Inside a toy launcher a hammer is stopped by a rubber block, 10.5 mm wide with a 6.05 mm bore, and this piece carries the block between the two sides of the frame. The frame's inner faces lie 6.35 mm to each side of the middle. Each side is a stack of three ABS beams, 6.35 mm thick, with 4.2 mm holes and recesses 5.0 mm wide and 1.4 mm deep at every face. An empty shot lands with about 150 N, and forcing the crank backward gives 170 N, always in the same direction. The piece also has to hold both stacks together and come out by hand. 60,000 are made a year.

A post 6.35 mm across stretches the rubber bore by 0.3 mm, which holds the block. It is 12.7 mm long and fills the gap between the sides.

At each end a peg runs through all three beams. It grips the first two by friction and snaps in the last. A flange 4.95 mm across sits in the first recess and takes the shear: 85 N over 19.2 mm² is 4.4 MPa.

With its flanges as supports the post bends under about 360 N mm. I keep the coring pockets to 1.4 mm wide and turn them square to the blow, so nearly the full round section works. With a modulus of 25 mm³ the stress is about 14 MPa.

Acetal suits both the blows and the springing tips. The whole is 50.5 mm long and comes from a two-plate mould.

The part in FreeCAD (millimetres):

```python
"""Stop pin."""

import FreeCAD as App
import Part
from FreeCAD import Vector

PITCH = 12.7
LAYER = PITCH / 2
HOLE = 4.2
RECESS, RECESS_DEPTH = 5.0, 1.4  # takes a pin's flange or bead; its floor is a cone of 45 degrees that leads the pin in
RIM = 1.2
WEB = 1.4
SHANK, FLANGE = 4.15, 4.95  # 0.05 of room in hole and recess for the scatter of the pitch; the sprung bead takes up the play
SWELL = 4.24  # a long peg's hollow shank grips each inner layer with about 12 N of friction
BEAD, BEAD_CREST, BEAD_GRIP = 0.3, 0.1, 0.06  # its back of 45 degrees presses on the hole's cone and draws the stack tight
PEG_TIP, PEG_SUNK = 3.3, 0.15  # a nose of 26 degrees all round: on with about 12 N, off with about 22 N
SLIT, SLIT_WIDE, SLIT_ROOT = 1.0, 2.0, 1.0  # a keyhole: arms 1.1 thick and 4.3 long, strained by 3%
STANDOFF = 6.35
AXLE_POCKET = 1.4  # in the hammer's pivot and stop


def turned(points):
    """A solid of revolution about z from points (radius, z)."""
    points = [Vector(0, r, z) for r, z in points]
    face = Part.Face(Part.makePolygon(points + points[:1]))
    return face.revolve(Vector(0, 0, 0), Vector(0, 0, 1), 360)


def peg(layers):
    """A peg along +z through so many layers. In the last layer it is split along y into two arms, whose bead pulls out again by hand."""
    last, tip = (layers - 1) * LAYER, layers * LAYER - PEG_SUNK
    arms, step = HOLE / 2, (RECESS - HOLE) / 2
    shank = SHANK / 2
    crest = layers * LAYER - RECESS_DEPTH + BEAD - BEAD_GRIP
    foot = [(FLANGE / 2, 0), (FLANGE / 2, RECESS_DEPTH - step), (shank, RECESS_DEPTH - step + FLANGE / 2 - shank)]
    swells = [(r, layer * LAYER + z) for layer in range(layers - 1) for r, z in ((SWELL / 2, LAYER / 2), (shank, LAYER - SLIT_ROOT), (shank, LAYER + SLIT_ROOT))]
    neck = (arms, last + LAYER / 2)  # a long peg bends toward its hole and fills it
    body = turned([(0, 0), *foot, *swells, neck, (arms, crest), (0, crest)])

    # Each arm has its bead about an axis of its own, so that the closed peg is round and passes the hole.
    bead = turned([(0, crest - 2 * BEAD), (arms - 2 * BEAD, crest - 2 * BEAD), (arms, crest), (arms, crest + BEAD_CREST), (PEG_TIP / 2, tip), (0, tip)])
    for side in (-1, 1):
        body = body.fuse(bead.translated(Vector(side * BEAD, 0, 0)))

    keyhole = [(SLIT_WIDE / 2, last + SLIT_ROOT), (SLIT_WIDE / 2, crest - 1), (SLIT / 2, crest + BEAD_CREST / 2), (SLIT / 2, tip + 1)]
    keyhole += [(-x, z) for x, z in reversed(keyhole)]
    points = [Vector(x, -FLANGE, z) for x, z in keyhole]
    slit = Part.Face(Part.makePolygon(points + points[:1])).extrude(Vector(0, 2 * FLANGE, 0))
    root = [e for e in slit.Edges if e.BoundBox.YLength > FLANGE and abs(e.CenterOfMass.z - last - SLIT_ROOT) < 0.01]
    slits = [slit.makeFillet(0.6, root)]

    r = SLIT_WIDE / 2
    for layer in range(layers - 1):  # springy within each layer, solid where two meet
        low = layer * LAYER + SLIT_ROOT + r
        high = (layer + 1) * LAYER - SLIT_ROOT - r
        a, b = Vector(r, -FLANGE, low), Vector(r, -FLANGE, high)
        c, d = Vector(-r, -FLANGE, high), Vector(-r, -FLANGE, low)
        slot = Part.Wire([
            Part.LineSegment(a, b).toShape(),
            Part.Arc(b, Vector(0, -FLANGE, high + r), c).toShape(),
            Part.LineSegment(c, d).toShape(),
            Part.Arc(d, Vector(0, -FLANGE, low - r), a).toShape(),
        ])
        slits.append(Part.Face(slot).extrude(Vector(0, 2 * FLANGE, 0)))
    return body.cut(slits).removeSplitter()


layers = 2
peg_layers = 3
pocket = AXLE_POCKET

length = layers * LAYER
part = Part.makeCylinder(STANDOFF / 2, length, Vector(0, 0, -length / 2))

spacing = (length - RIM) / layers
height = spacing - RIM
pockets = []
for side in (-1, 1):
    y = WEB / 2 if side > 0 else -WEB / 2 - STANDOFF
    for layer in range(layers):
        z = (layer - (layers - 1) / 2) * spacing
        box = Part.makeBox(pocket, STANDOFF, height, Vector(-pocket / 2, y, z - height / 2))
        corners = [e for e in box.Edges if e.BoundBox.YLength > STANDOFF / 2]
        pockets.append(box.makeFillet(0.4, corners))
part = part.cut(pockets)

top = peg(peg_layers).translated(Vector(0, 0, length / 2))
bottom = top.rotated(Vector(0, 0, 0), Vector(0, 1, 0), 180)

result = part.fuse([top, bottom]).removeSplitter()
Part.show(result)
```
